The tail of a plush dog curls up and forward and wags. This is the left half of its skin. The datum is the point where the tail's centre line crosses the seam with the trunk.

- Trunk: a round collar of 22 mm outside diameter that rises backward at 40 degrees and is cut off level at the datum.
- Right half: meets this one on the dog's mid-plane.
- Inside: a flexible blade 6 mm wide passes through points 10 mm back and 9 up, 15 back and 21 up, and ends 10 back and 32 up. Soft filling surrounds it from 8 mm above the seam; below that the skin is empty but for the blade.
- The tail wags about 23 degrees each way at under 2 Hz and gets bent by hand. The root must give without tearing.
- It must feel like fur and show few seams.
- 100,000 a year.

Fur and few seams point to plush, 2 mm thick with its pile. A curled tube can't be wrapped from flat cloth without darts, so the plush is stretched over a tail-shaped pad. Each side is then one piece, and the only long seam lies on the mid-plane.

The panel follows the blade's curve, so the blade stays in the middle of the filling. It starts at 22 mm diameter to match the trunk's collar, which leaves 18 mm inside for the 6 mm blade. Toward the tip it thins to about 12 mm and closes in a round end.

Its lower edge is cut level, flush with the trunk's. The cloth there carries on the collar's line without a step and is free to fold and stretch as the tail wags.

CAD program (CadQuery, mm):

```python
"""Tail panel left.

x points backward, z up, and the dog's left is -y. The origin is the dog's, on the floor: the brief's datum lies at (100.8, 0, 108)."""

import math
import cadquery as cq


def turned(angle):
    """The place that lies 1 away from the origin at that angle."""
    return math.cos(math.radians(angle)), math.sin(math.radians(angle))


PLUSH = 2
BACK_SEAM = 108
TAIL_ROWS = [(82, 92, 11), (92, 100.5, 11), (102, 109, 11), (111, 117, 10.5), (116, 129, 10), (111, 140, 9), (99, 146, 6)]


def evenly(count, start=0.0, end=1.0):
    return [start + (end - start) * k / (count - 1) for k in range(count)]


def flow(rows, shares):
    """Rows at these shares of a smooth curve through the given ones."""
    steps = [math.dist(a, b) for a, b in zip(rows, rows[1:])]
    rates = [[(v - u) / h for u, v in zip(a, b)] for a, b, h in zip(rows, rows[1:], steps)]
    slopes = [rates[0], *([(p * k + q * h) / (h + k) for p, q in zip(a, b)] for a, b, h, k in zip(rates, rates[1:], steps, steps[1:])), rates[-1]]
    run, out = [sum(steps[:k]) for k in range(len(steps) + 1)], []
    for share in shares:
        s = run[-1] * share
        k = max(min(sum(r <= s for r in run), len(steps)) - 1, 0)
        h, t = steps[k], (s - run[k]) / steps[k]
        out.append([(1 + 2 * t) * (1 - t) ** 2 * a + t * (1 - t) ** 2 * h * p + t * t * (3 - 2 * t) * b + t * t * (t - 1) * h * q
                    for a, b, p, q in zip(rows[k], rows[k + 1], slopes[k], slopes[k + 1])])
    return out


def round_about(count):
    return [turned(360 * k / count) for k in range(count)]


def middle(ring):
    return sum(ring, cq.Vector()) / len(ring)


def grown(rings, by):
    """The rings of a surface that lies by outside the given one."""
    normals = [[(ring[(j + 1) % len(ring)] - ring[j - 1]).cross(rings[min(i + 1, len(rings) - 1)][j] - rings[max(i - 1, 0)][j]).normalized()
                for j in range(len(ring))] for i, ring in enumerate(rings)]
    waist, centre = len(rings) // 2, middle(rings[len(rings) // 2])
    by *= math.copysign(1, sum((p - centre).dot(n) for p, n in zip(rings[waist], normals[waist])))
    return [[p + n * by for p, n in zip(ring, row)] for ring, row in zip(rings, normals)]


def lofted(rings):
    """A smooth solid through closed rings of points, with flat ends."""
    def flat(ring):
        centre = middle(ring)
        normal = sum(((p - centre).cross(q - centre) for p, q in zip(ring, ring[1:] + ring[:1])), cq.Vector()).normalized()
        return [p - normal * (p - centre).dot(normal) for p in ring]

    def wire(ring):
        return cq.Wire.assembleEdges([cq.Edge.makeSpline(ring, periodic=True, parameters=list(range(len(ring) + 1)))])

    return cq.Solid.makeLoft([wire(ring) for ring in (flat(rings[0]), *rings[1:-1], flat(rings[-1]))])


def tail_form(inset):
    rings = []
    for (x, z, r), ahead, behind in zip(*(flow(TAIL_ROWS, [s + step for s in evenly(18)]) for step in (0, 0.01, -0.01))):
        way = cq.Vector(ahead[0] - behind[0], 0, ahead[1] - behind[1]).normalized()
        rings.append([cq.Vector(x, 0, z) + (cq.Vector(0, c, 0) + way.cross(cq.Vector(0, s, 0))) * r for c, s in round_about(18)])
    last, centre = rings[-1], middle(rings[-1])
    rings += [[centre + (p - centre) * c * (1 - 0.25 * s * c) + way * r * s * 1.2 for p in last] for c, s in map(turned, (20, 38, 55, 70, 84))]
    return cq.Workplane(obj=lofted(grown(rings, -inset)))


ROOM = 300  # reaches past the whole dog


def make_tail_panel_left():
    left_above_seam = cq.Workplane("XY", origin=(0, -ROOM, BACK_SEAM)).box(
        2 * ROOM, ROOM, ROOM - BACK_SEAM, centered=(True, False, False))
    return tail_form(0).intersect(left_above_seam).cut(tail_form(PLUSH))


result = make_tail_panel_left()
```
